In a small press, a vial is lifted with a soft plastic cap lying loose on it, and this part is the fixed stop that the cap meets. The cap is 32 mm across with a flange 5 mm high. It must be centred as it arrives, pushed home with up to 70 N, and left on the vial when the press goes down again. The press itself could push with 200 N.

The part hangs under a 10 mm top plate, from one M6 screw, 25 mm long, that comes down through the plate on the vial's axis. The cap's top should be stopped 25 mm below the plate's underside. Caps must not be marked or scraped. Twenty a year.

Nothing here may hold on to the cap, so the stop is a plain cup with play. Its recess is 33 mm across, 1 mm more than the cap, and only 2 mm deep. A 1 mm bevel at its mouth guides a cap that arrives off centre. Most of the 5 mm flange stays outside, and the cap drops free with its vial.

Acetal is softer than metal and slippery, so it doesn't mark the caps. The part is round, so it is turned from 38 mm bar, 27 mm long, with no further finish.

The load is small: 200 N on a 32 mm cap is 200 / 804 = 0.25 MPa, and it pushes the chuck against the plate, so the screw only carries its weight. The M6 thread is 17 mm deep, enough for the 15 mm of screw that comes through the plate, and 5 mm of solid plastic remain between the drilled hole and the recess.

The part in FreeCAD (millimetres):

```python
"""Cap chuck, the way up it hangs: z counts from the foot of the press, and the top plate's underside is at PRESS_H."""

import FreeCAD as App
import Part
from FreeCAD import Vector

Z = Vector(0, 0, 1)
PITCH = {3: 0.5, 4: 0.7, 5: 0.8, 6: 1, 8: 1.25, 10: 1.5, 16: 1}
TAP_DRILL = {3: 2.5, 4: 3.3, 5: 4.2, 6: 5, 8: 6.8, 10: 8.5, 16: 15}

CAP_D = 32
PRESS_H = 240
CHUCK_Z = 213
CHUCK_THREAD = 17
CHUCK_RECESS = 2


def drill(shape, spot, way, d, depth):
    return shape.cut(Part.makeCylinder(d / 2, depth, spot, way))


def tap(shape, spot, way, m, depth):
    shape = drill(shape, spot, way, m, depth)
    return drill(shape, spot, way, TAP_DRILL[m], depth + 3 * PITCH[m])


bore = CAP_D / 2 + 0.5
foot = Vector(0, 0, CHUCK_Z)

chuck = Part.makeCylinder(19, PRESS_H - CHUCK_Z, foot)
chuck = chuck.makeChamfer(0.5, [e for e in chuck.Edges if isinstance(e.Curve, Part.Circle)])

# Recess for the cap, with a lead-in at its mouth
chuck = drill(chuck, foot, Z, 2 * bore, CHUCK_RECESS)
chuck = chuck.cut(Part.makeCone(bore + 1, bore, 1, foot))

chuck = tap(chuck, Vector(0, 0, PRESS_H), -Z, 6, CHUCK_THREAD)

result = chuck
Part.show(result)
```
